This is the moving half of a ball slide and carries either a fixture or the next slide. Heights z are from the fixed body's underside; x runs along the travel of ±6.5 mm.
- Fixed body: flange top z 5.2, rib sides y ±11.5, rib top z 10.8, sunk to z 9.3 under the fixture screws.
- Two captive rows of 3.5 mm balls at y ±12, z 8.4; 45 N on the worst ball.
- Fixture: 40 mm square back; M4 screws on a 13 mm square entering up to 6 mm, or a central M6 stud entering 4 mm above a spring whose top is at z 11.3.
- Next slide: four M2 screws on a 32 mm square, entering 3 mm.
- Spring post: foot 1.95 × 4 mm, seated at x 17, z 11.6.
- Stop: M2.5 cap screw, head 2.5 mm high, at x 0, y 16, in a slot with its floor at z 3.1.
- Actuator holder on face y −20: M2 screws at x −10.8 and 2.8, 2 mm pin at x −4, all z 12.1; 370 N along x.
- Quantity: 1,200 a year.

The platform straddles the body's rib as an inverted channel: a 4.4 mm deck on two legs, 25 mm apart inside. That leaves 1 mm beside the rib for a ball cage and 0.8 mm above it.

It is milled and tapped in soft 440C, hardened to 58 HRC and ground on its top face and grooves. The inside corners have a 0.5 mm radius, as sharp ones could crack in the quench.

With the top at z 16, an M4 screw entering 6 mm ends 0.7 mm above the sunk rib. The M4 and M6 threads go right through the deck. The M6 has only 4.4 mm of thread, which is the price of a low slide.

The legs end at z 6, so the stop screw's head hangs to z 3.5, 0.4 mm above its slot's floor. M2 threads in the leg ends, at y ±15.3, take pan heads that overlap the grooves and keep the balls in without reaching the rib.

The part in CadQuery (millimetres):

```python
"""Platform."""

from math import sqrt
import cadquery as cq

PITCH = {2: 0.4, 2.5: 0.45, 3: 0.5, 4: 0.7, 6: 1, 6.35: 25.4 / 80, 9.5: 25.4 / 40}
EDGE = 0.3
SIDE = 40
SLIDE_H = 16
HALF = SIDE / 2
LEG_Z, SPAN_W, DECK_Z = 6, 25, 11.6
ROOT_R = 0.5  # inside corners are rounded for the quench
BALL_D = 3.5
BALL_Y = 12
BALL_Z = 8.4
ARCH_R, LEAD_IN = 0.54 * BALL_D, 0.25  # form-ground flanks of the gothic arch, and the chamfer at its ends
ARCH_SHIFT = (ARCH_R - BALL_D / 2) / sqrt(2)
LEG_STOP_Y = 15.3
END_TAP = 4
END_HOLE_Y = 6
DECK_END_Z = 13.8
STACK_GRID = 32
HARD_TAP = 4.6
LOAD_GRID = 13
POST_X = 17
POST_HOLE = 2
STOP_M = 2.5
STOP_Y = 16
STOP_TAP = 5.5
HOLDER_SCREWS = [(-10.8, 12.1), (2.8, 12.1)]
PIN_L = 5
PIN_HOLE = 2.05
HOLDER_PIN = ((HOLDER_SCREWS[0][0] + HOLDER_SCREWS[1][0]) / 2, -HALF, HOLDER_SCREWS[0][1])


def square(side):
    return [(i * side / 2, j * side / 2) for i, j in ((-1, -1), (1, -1), (1, 1), (-1, 1))]


def end_points(end, y, z):
    return [(end * HALF, -y, z), (end * HALF, y, z)]


FRONT = (0, -1, 0)
DOWN = (0, 0, -1)
UP = (0, 0, 1)


def drill(body, points, way, d, depth):
    for point in points:
        plane = cq.Plane(origin=point, normal=way)
        body = body.cut(cq.Workplane(plane).circle(d / 2).extrude(-depth))
    return body


def tap_blind(body, points, way, d, depth):
    body = drill(body, points, way, d, depth)
    return drill(body, points, way, d - PITCH[d], depth + 2 * PITCH[d])


def countersink(body, points, way, d):
    for point in points:
        body = body.cut(cq.Solid.makeCone(d / 2, 0, d / 2, cq.Vector(*point), cq.Vector(*way) * -1))
    return body


def raceway(y):
    """One ball track: four arcs, which touch the ball at 45 degrees."""
    tip = sqrt(ARCH_R**2 - ARCH_SHIFT**2) - ARCH_SHIFT
    touch = BALL_D / 2 / sqrt(2)
    return (
        cq.Workplane("YZ", origin=(0, y, BALL_Z))
        .moveTo(tip, 0)
        .threePointArc((touch, touch), (0, tip))
        .threePointArc((-touch, touch), (-tip, 0))
        .threePointArc((-touch, -touch), (0, -tip))
        .threePointArc((touch, -touch), (tip, 0))
        .close()
        .extrude(HALF, both=True)
    )


body = (
    cq.Workplane("XY", origin=(0, 0, LEG_Z))
    .rect(SIDE, SIDE)
    .extrude(SLIDE_H - LEG_Z)
    .faces(">Z")
    .edges()
    .chamfer(EDGE)
    .cut(cq.Workplane("XY").box(SIDE, SPAN_W, DECK_Z, centered=(True, True, False)))
)
body = body.edges("|X").filter(lambda e: abs(e.Center().z - DECK_Z) < 0.01).fillet(ROOT_R)
body = body.cut(raceway(-BALL_Y)).cut(raceway(BALL_Y))

deck = SLIDE_H - DECK_Z
# M4 for the load, whose screws may enter 6
body = drill(body, [(x, y, SLIDE_H) for x, y in square(LOAD_GRID)], UP, 4, deck)
body = drill(body, [(0, 0, SLIDE_H)], UP, 6, deck)  # M6 for an optical post, whose stud may enter 4.4
body = tap_blind(body, [(x, y, SLIDE_H) for x, y in square(STACK_GRID)], UP, 2, HARD_TAP)
body = drill(body, [(POST_X, 0, SLIDE_H)], UP, POST_HOLE, deck)
body = tap_blind(body, [(0, STOP_Y, LEG_Z)], DOWN, STOP_M, STOP_TAP)
for end in (-1, 1):
    body = countersink(body, end_points(end, BALL_Y, BALL_Z), (end, 0, 0), BALL_D + 2 * LEAD_IN)
    body = tap_blind(body, end_points(end, LEG_STOP_Y, BALL_Z), (end, 0, 0), 2, END_TAP)
    body = tap_blind(body, end_points(end, END_HOLE_Y, DECK_END_Z), (end, 0, 0), 2.5, END_TAP)
body = tap_blind(body, [(x, -HALF, z) for x, z in HOLDER_SCREWS], FRONT, 2, HARD_TAP)
body = drill(body, [HOLDER_PIN], FRONT, PIN_HOLE, PIN_L / 2 + EDGE)

result = body
```
